Close the open ends of a door handle. The handle is a polished stainless 304 tube, 32 mm outside and 29 mm inside, cut square at both ends. Hands slide over the ends, so there may be no edge, no step and no gap where dirt collects. The closure must sit true by itself while it is welded, and afterwards it is ground and polished together with the tube. It carries no load beyond a knock. With two handles on each machine, we use 480 a year.

The cap is a small stepped disc. A plug 28.8 mm across and 3 mm long enters the tube with 0.1 mm of play all round, which centres the cap for welding without a jig. Above it a head of the tube's own 32 mm diameter lies on the cut end, so the outside runs through without a step.

The head is 2 mm thick, and its outer edge is rounded to 1 mm for the hand. The seam lies on the outside, where it can be welded all round and polished away.

It has to be 304 like the tube, or the polished joint would show. The cap is turned from bar: every face is round about one axis, and at 480 a year a lathe needs no special tool.

CAD program (FreeCAD, mm):

```python
"""Handle cap."""

import FreeCAD as App
import Part
from FreeCAD import Vector

HANDLE_D = 32
HANDLE_WALL = 1.5

plug = HANDLE_D / 2 - HANDLE_WALL - 0.1

cap = Part.makeCylinder(HANDLE_D / 2, 2)
top_rim = [e for e in cap.Edges if isinstance(e.Curve, Part.Circle) and abs(e.CenterOfMass.z - 2) < 1e-6]
cap = cap.makeFillet(1, top_rim)

result = cap.fuse(Part.makeCylinder(plug, 3, Vector(0, 0, -3))).removeSplitter()
Part.show(result)
```
